- The soft cover on the fingers' handle of a hand seamer, used with wet or gloved hands.
- Datum: the handle pivot. z points to the jaws, x outward from the tool's middle plane.
- It goes over a steel channel 15.6 mm wide, narrowing by 0.6 degrees a side to the rear. The channel's back runs from x 28.4 at z −31 to x 35.1 at its end, z −134. Its open edge runs from x 15.6 to x 28.1. The back's outside corners are rounded, 7.3 mm in radius at z −31 and 6.2 mm at the end.
- Three barbs, 1.4 mm high, stand on the open edge from z −85 rearwards.
- Squeeze: 300 N, centred at z −100. The hand must not slide along the handle.
- Nothing may pass z −148, where the belt pouch ends, or cross x 0 to the other handle.
- The tool hangs from this part on a 3 mm cord.
- 20,000 a year.

Soft, wet-proof and held by stretch: that points to TPE, injection moulded over a long core that draws out at the mouth. The bore is 0.3 mm tighter than the channel on each side, so the sleeve grips the steel and settles over the barbs.

Outside, the sleeve is 21.6 mm wide and about 17 mm deep under the fingers, deepening at the butt so the hand does not slip off. It follows a gentle arc of 550 mm radius.

A horn stands out about 62 mm behind the pivot, roughly a finger's width from the mouth. The first finger goes ahead of it and the others behind, which stops the hand sliding either way. Thirteen shallow grooves, 5 mm apart, cross the back for hold.

The cord passes through a loop 3 mm thick, moulded on the inner side at the butt. It stays within the sleeve's length and so costs no room in the pouch.

The part in CadQuery (millimetres):

```python
"""Finger grip."""

import math
import cadquery as cq

HANDLE_W = 15.6
HANDLE_L = 134
EAR_R = 7.7
BACK_X = 23.8
BACK_LEAN = 8.5
KNEE_Z = -31
TANG_LEAN, TANG_TAPER, EDGE_LEAN = 3.7, 0.6, 6.9  # inside the grip
EDGE_X = 15
TAB_END = -26
ARC_R, ARC_X, ARC_Z = 550, 13.5, -21.5
GRIP_W, GRIP_D, GRIP_FLANK, GRIP_CROWN, GRIP_CORNER = 21.6, 17, 5, 0.6, 2.4
GRIP_ROWS = [(12, 18.6), (26, 17.7), (40, 17.1), *[(s, GRIP_D) for s in (54, 68, 82, 96, 106)], (114, 17.2), (123, 18.6), (135, 22)]  # place, depth
MOUTH, MOUTH_SLANT = (15, -47.5), 29
FINGER_BUTT = (26, -137.3)
BUTT_SLANT = 17
BUTT_R = 1.5
GRIP_SQUEEZE = 0.3  # a side, on the tang
FINGER_GROOVES = 13
GROOVE_LAST, GROOVE_PITCH, GROOVE_R, GROOVE_END = 114, 5, 0.55, 9
PANEL_FROM, PANEL_TO, PANEL_X, PANEL_W, PANEL_D = 57.5, 111.5, 5.9, 4.4, 0.8
LOOP_T, LOOP_EDGE_R = 3, 0.8
LOOP = [(26, -121), (20, -127, 5), (17.3, -141.5, 4), (37, -140), (37, -121)]
LOOP_EYE = [(27, -125), (22.4, -128.5, 2), (20.5, -138.7, 1.5), (30, -138)]
FINGER_HORN = [(19, -65, 9, 6), (25, -64.5, 9.4, 5), (31, -63.8, 9.6, 3.7), (36, -63, 9.5, 2.7), (42, -62.2, 8.4, 2), (45.8, -62, 5.2, 1.5), (47.2, -62, 1.2, 0.5)]
HORN_BLEND = 4


def slope(angle):
    return math.tan(math.radians(angle))


def rounded(*corners):
    """A face through corners (u, v) or (u, v, radius)."""
    points = [c[:2] for c in corners]
    outline = cq.Sketch().polygon([*points, points[0]])
    for u, v, radius in (c for c in corners if len(c) == 3):
        corner = cq.selectors.NearestToPointSelector((u, v, 0))
        outline = outline.reset().vertices(corner).fillet(radius)
    return outline.reset()


def both_sides(*corners):
    """Corners on the +v side, followed by their mirror images."""
    return [*corners, *[(c[0], -c[1], *c[2:]) for c in reversed(corners)]]


def lofted(sections, ruled=False):
    """A solid through the outlines of sketches."""
    wires = [face.outerWire() for section in sections for face in section]
    return cq.Workplane(obj=cq.Solid.makeLoft(wires, ruled))


def back_x(z):
    """The outside of the handle's back."""
    return BACK_X - max(z, KNEE_Z) * slope(BACK_LEAN) + max(KNEE_Z - z, 0) * slope(TANG_LEAN)


def edge_x(z):
    """The handle's open edge, inside the grip."""
    return EDGE_X + (TAB_END - z) * slope(EDGE_LEAN)


def channel_rows():
    """Sections of the handle: z, half width, outside corner radius."""
    half, end = HANDLE_W / 2, -HANDLE_L - 2
    narrow = half - (KNEE_Z - end) * slope(TANG_TAPER)
    return [(KNEE_Z, half, half - 0.5), (end, narrow, narrow - 0.5)]


def channel(inset):
    """All that lies within the handle's outer face, less the inset."""
    sections = [
        rounded(
            *both_sides((-EAR_R - 2, half - inset), (back_x(z) - inset, half - inset, radius - inset))
        ).moved(cq.Location((0, 0, z)))
        for z, half, radius in channel_rows()
    ]
    return lofted(sections, ruled=True)


def station(length):
    """The plane across a grip, so far along its arc; its x points to the grip's back."""
    c, s = math.cos(length / ARC_R), math.sin(length / ARC_R)
    return cq.Plane(
        origin=(ARC_X + ARC_R * (1 - c), 0, ARC_Z - ARC_R * s),
        xDir=(c, 0, s),
        normal=(-s, 0, c),
    )


def slanted(point, angle):
    """A plane through (x, z) that rises toward +x."""
    return cq.Plane(
        origin=(point[0], 0, point[1]),
        xDir=(1, 0, slope(angle)),
        normal=(-slope(angle), 0, 1),
    )


def grip_bore():
    """The room for the tang"""
    end, outside = -HANDLE_L, back_x(-HANDLE_L) + 1
    profile = (
        cq.Workplane("XZ")
        .polyline([
            (edge_x(KNEE_Z) + GRIP_SQUEEZE, KNEE_Z),
            (edge_x(end) + GRIP_SQUEEZE, end),
            (outside, end),
            (outside, KNEE_Z),
        ])
        .close()
        .extrude(HANDLE_W, both=True)
    )
    return channel(GRIP_SQUEEZE).intersect(profile)


def sleeve(horn, butt, grooves):
    """The grip without its loop and bore. Origin: the handle pivot."""
    half = GRIP_W / 2
    sections = []
    for length, depth in GRIP_ROWS:
        outline = (
            cq.Workplane("XY")
            .moveTo(GRIP_FLANK, -half)
            .ellipseArc(depth - GRIP_FLANK, half, -90, 90)
            .lineTo(GRIP_CROWN, half)
            .threePointArc((0, 0), (GRIP_CROWN, -half))
            .close()
        )
        section = cq.Sketch().face(outline.val()).vertices("<X").fillet(GRIP_CORNER).reset()
        sections.append(section.moved(station(length).location))
    grip = lofted(sections)

    below = cq.Workplane(slanted(butt, -BUTT_SLANT)).rect(200, 200).extrude(-100)
    grip = grip.cut(below).faces("<Z").edges().fillet(BUTT_R)

    ellipses = [
        cq.Workplane("YZ", origin=(x, 0, z)).ellipse(wide, high).val()
        for x, z, wide, high in horn
    ]
    grip = grip.union(cq.Workplane(obj=cq.Solid.makeLoft(ellipses)))
    # the seam between horn and sleeve
    seam = cq.selectors.BoxSelector((20, -half, -75), (40, half, -50), boundingbox=True)
    grip = grip.edges(seam).fillet(HORN_BLEND)

    above = cq.Workplane(slanted(MOUTH, MOUTH_SLANT)).rect(200, 200).extrude(100)
    grip = grip.cut(above)

    for k in range(grooves):
        across = station(GROOVE_LAST - k * GROOVE_PITCH)
        path = cq.Edge.makeThreePointArc(
            *[across.toWorldCoords(p) for p in ((GROOVE_END, -half), (GRIP_D, 0), (GROOVE_END, half))]
        )
        along = path.tangentAt(0)
        start = cq.Plane(origin=path.startPoint(), xDir=along.cross(across.zDir), normal=along)
        grip = grip.cut(cq.Workplane(start).circle(GROOVE_R).sweep(cq.Workplane(obj=path)))

    def place(length, x, z=0):
        p = station(length).toWorldCoords((x, 0, z))
        return p.x, p.z

    # sunken side panels
    middle = (PANEL_FROM + PANEL_TO) / 2
    front, back = PANEL_X - PANEL_W / 2, PANEL_X + PANEL_W / 2
    panel = (
        cq.Workplane("XZ", origin=(0, half + PANEL_D, 0))
        .moveTo(*place(PANEL_FROM, front))
        .threePointArc(place(middle, front), place(PANEL_TO, front))
        .threePointArc(place(PANEL_TO, PANEL_X, -PANEL_W / 2), place(PANEL_TO, back))
        .threePointArc(place(middle, back), place(PANEL_FROM, back))
        .threePointArc(place(PANEL_FROM, PANEL_X, PANEL_W / 2), place(PANEL_FROM, front))
        .close()
        .extrude(2 * PANEL_D)
    )
    return grip.cut(panel).cut(panel.mirror("XZ"))


def finger_grip_body():
    # hanging loop
    side = cq.Workplane("XZ", origin=(0, LOOP_T / 2, 0))
    eye = side.placeSketch(rounded(*LOOP_EYE)).extrude(LOOP_T, combine=False)
    loop = (
        side.placeSketch(rounded(*LOOP))
        .extrude(LOOP_T, combine=False)
        .cut(eye)
        .faces("|Y")
        .edges()
        .fillet(LOOP_EDGE_R)
    )
    return loop.union(sleeve(FINGER_HORN, FINGER_BUTT, FINGER_GROOVES))


result = finger_grip_body().cut(grip_bore())
```
